Between a robot's shoulder motor and its reducer sits this part, which also hangs both in the robot's base. Heights are from the motor's face. The motor is 60 mm square, with an oil seal on its shaft, a 50 mm pilot 2.5 mm high and four M4 screws on a 70 mm circle at 45°. The reducer's fixed ring, 84.96 mm across, must sit 13 mm up; it has twelve M4 threads on a 75 mm circle, at 22.5° steps with the 45° places left free, and its own face seal. The base offers a 100 mm bore, a 140 mm recess whose floor lies 11 mm up, and six 5.5 mm holes on a 122 mm circle, reached from below. Grease must not leak past the motor. The arm turns 26 mm up; the heads of the eight M4 screws that hold the reducer to it, on a 102 mm circle, hang down to 23 mm and turn with it. Peak twist is 120 N m and tilt about 150 N m, on 200 robots a year.

Motor, reducer and base must share one axis, and every register is round, so the part is turned from 6061 aluminium. A 50 mm bore takes the motor's pilot, an 85 mm recess 8 mm deep takes the reducer, and a 99.96 mm spigot enters the base with 0.04 mm of play. The 139 mm ring above the spigot is 10 mm thick and ends 5 mm below the turning arm and 2 mm below its screw heads.

Six M5 threads run through the ring. At peak twist each holds 120 / (0.061 x 6) = 330 N by friction. Twelve 4.5 mm holes pass the reducer's screws, and the motor's four M4 threads, 7.5 mm deep, use the free 45° places.

A groove 2.4 mm wide and 1.2 mm deep round the pilot squeezes a 1.5 mm O-ring by 20% against the motor and shuts the grease in.

The model, in FreeCAD:

```python
"""Shoulder flange."""

import math
import FreeCAD as App
import Part
from FreeCAD import Vector


def polar(radius, angle):
    return radius * math.cos(math.radians(angle)), radius * math.sin(math.radians(angle))


def circle_of(pcd, count, start=0):
    return [polar(pcd / 2, start + 360 * k / count) for k in range(count)]


PITCH = {3: 0.5, 4: 0.7, 5: 0.8, 6: 1, 8: 1.25, 10: 1.5, 12: 1.75, 32: 1.5}
TAP_DRILL = {3: 2.5, 4: 3.3, 5: 4.2, 6: 5, 8: 6.8, 10: 8.5, 12: 10.2, 32: 30.5}
CLEAR = {3: 3.4, 4: 4.5, 5: 5.5, 6: 6.6, 8: 9, 12: 13.5}
CORD, GROOVE_W, GROOVE_H = 1.5, 2.4, 1.2  # O-rings in face grooves, squeezed 20%
LEAD_IN = 0.5
SLIP = 0.04
RING_D = 140
RING_T = 10
SPIGOT_D, SPIGOT_L, SPLINE_SEAT_Z, RING_SCREWS = 100, 11, 13, circle_of(122, 6)
MOTORS = {  # by watts
    200: {"pilot": 50, "holes": circle_of(70, 4, 45)}}
REDUCERS = {  # by size
    25: {"spline": 85, "spline_holes": [p for k, p in enumerate(circle_of(75, 16)) if k % 4 != 2]}}
MOTOR_SEAL = 54


def bore(d, z0, z1, spots):
    return [Part.makeCylinder(d / 2, z1 - z0, Vector(x, y, z0)) for x, y in spots]


def tap(size, face, depth, spots):
    """Blind threads from a face, drilled three pitches deeper."""
    return (bore(size, face, face + depth, spots)
            + bore(TAP_DRILL[size], face, face + depth + 3 * PITCH[size], spots))


def seal_groove(ring, face):
    base = Vector(0, 0, face)
    outer = Part.makeCylinder((ring + CORD + GROOVE_W) / 2, GROOVE_H, base)
    inner = Part.makeCylinder((ring + CORD - GROOVE_W) / 2, GROOVE_H, base)
    return outer.cut(inner)


def turned(profile):
    """A closed outline of (radius, z), revolved about z."""
    points = [Vector(r, 0, z) for r, z in profile]
    section = Part.Face(Part.makePolygon(points + points[:1]))
    return section.revolve(Vector(0, 0, 0), Vector(0, 0, 1), 360)


reducer, motor, top = REDUCERS[25], MOTORS[200], SPIGOT_L + RING_T
pilot_r, spigot_r = motor["pilot"] / 2, (SPIGOT_D - SLIP) / 2
ring_r, spline_r = RING_D / 2 - LEAD_IN, reducer["spline"] / 2

flange = turned([
    (pilot_r + LEAD_IN, 0), (spigot_r - LEAD_IN, 0), (spigot_r, LEAD_IN), (spigot_r, SPIGOT_L),
    (ring_r, SPIGOT_L), (ring_r, top - LEAD_IN), (ring_r - LEAD_IN, top),
    (spline_r + LEAD_IN, top), (spline_r, top - LEAD_IN), (spline_r, SPLINE_SEAT_Z),
    (pilot_r, SPLINE_SEAT_Z), (pilot_r, LEAD_IN)])
flange = flange.cut(seal_groove(MOTOR_SEAL, 0))
for hole in (tap(4, 0, 7.5, motor["holes"])
             + bore(CLEAR[4], 0, SPLINE_SEAT_Z, reducer["spline_holes"])
             + bore(5, SPIGOT_L, top, RING_SCREWS)):
    flange = flange.cut(hole)

result = flange.removeSplitter()
Part.show(result)
```
